In a robot arm, a link 600 mm between pins carries the elbow drive's pull and push, up to 15 kN each way. Each end turns on a sealed double-row bearing, 20 × 47 × 20.6 mm, in a fork with a 34 mm slot. Take the lower pin as datum. With the elbow fully folded and its buffer squeezed, the crank's hub, 112 mm across, comes alongside about 180 mm up, its axis 81 mm from the line between the pins. On that same side a rubber buffer, 50 mm across, must be met 580 mm up, with its face 44 mm from the pin line. The link rides on the arm, so weight counts. It may run 25 K above room temperature; 25 are needed a year.

At 15 kN the weakest place is beside the lower bearing, where about 590 mm² remains: 25 MPa. Aluminium is enough, and 6061-T6 plate mills to shape with no tooling. The rod is 30 mm thick, which leaves 2 mm each side in the forks. Taken as pin-ended, its 56 mm waist buckles near 240 kN.

The rod is 66 mm wide, but the hub leaves only 81 − 56 = 25 mm from the pin line. So that flank is cut back by 10 mm, to 23, between 80 and 230 mm up. That leaves a gap of 2 mm at the deepest squeeze; with a cut of 8 mm the rod would touch the hub. By the upper eye the same flank steps out by 11 mm, to 44, and forms the pad that meets the buffer.

Both eyes are bored from one side in one set-up, which holds their spacing and keeps them parallel. Each has a shoulder behind the bearing and a circlip groove in front. The bores are 0.025 mm under size, so the bearings stay tight when the aluminium warms.

The part in CadQuery (millimetres):

```python
"""Parallel rod."""

import cadquery as cq

LEAD = 0.5  # lead-in chamfer of bores, spigots and shaft ends
WARM_NIP = 0.025  # off an aluminium bore round a preloaded bearing, so that it is still tight when 25 K warmer

ARM_LENGTH = 600
B_3204 = (20, 47, 20.6)
CLIP_47 = (41, 49.5, 1.75)
CLIP_PLAY = 0.1
ROD_Y, ROD_HALF, ROD_EYE_R, ROD_FLARE, ROD_EDGE = 15, 33, 40, 11, 2
ROD_RELIEF = 10  # keeps the rod 2 off the crank's hub while a buffer gives
# corners above the round lower end: x, z, radius
ROD_RIM = [(ROD_HALF, ARM_LENGTH + ROD_HALF + 3, ROD_HALF),
           (-ROD_HALF - ROD_FLARE, ARM_LENGTH + ROD_HALF + 3, ROD_EYE_R),
           (-ROD_HALF - ROD_FLARE, ARM_LENGTH - 45, 60), (-ROD_HALF, ARM_LENGTH - 85, 100),
           (-ROD_HALF, 270, 100), (ROD_RELIEF - ROD_HALF, 230, 100), (ROD_RELIEF - ROD_HALF, 80, 100), (-ROD_HALF, 40, 100)]
ROD_EYES = [(0, 0), (0, ARM_LENGTH)]
ROD_GROOVE = (CLIP_47[1], B_3204[2] / 2, B_3204[2] / 2 + CLIP_47[2] + CLIP_PLAY)

rod = (
    cq.Workplane("XZ", origin=(0, ROD_Y, 0))
    .moveTo(-ROD_HALF, 0)
    .threePointArc((0, -ROD_HALF), (ROD_HALF, 0))
    .polyline([(x, z) for x, z, r in ROD_RIM], includeCurrent=True)
    .close()
    .extrude(2 * ROD_Y)
)
for x, z, r in ROD_RIM:
    rod = rod.edges(cq.selectors.NearestToPointSelector((x, 0, z))).fillet(r)
rod = rod.faces("<Y or >Y").edges().chamfer(ROD_EDGE)

# bearing seat with its lead-in, clip groove and the pocket behind the bearing
d, start, end = ROD_GROOVE
bore = (B_3204[1] - WARM_NIP) / 2  # the two fits take up the bearing's clearance
seat = -B_3204[2] / 2
eye = (
    cq.Workplane("XY")
    .polyline([(0, -ROD_Y), (20, -ROD_Y), (20, seat), (bore, seat),
               (bore, start), (d / 2, start), (d / 2, end), (bore, end),
               (bore, ROD_Y - LEAD), (bore + LEAD, ROD_Y), (0, ROD_Y)])
    .close()
    .revolve(360, (0, 0, 0), (0, 1, 0))
)
for x, z in ROD_EYES:
    rod = rod.cut(eye.translate((x, 0, z)))

result = rod
```
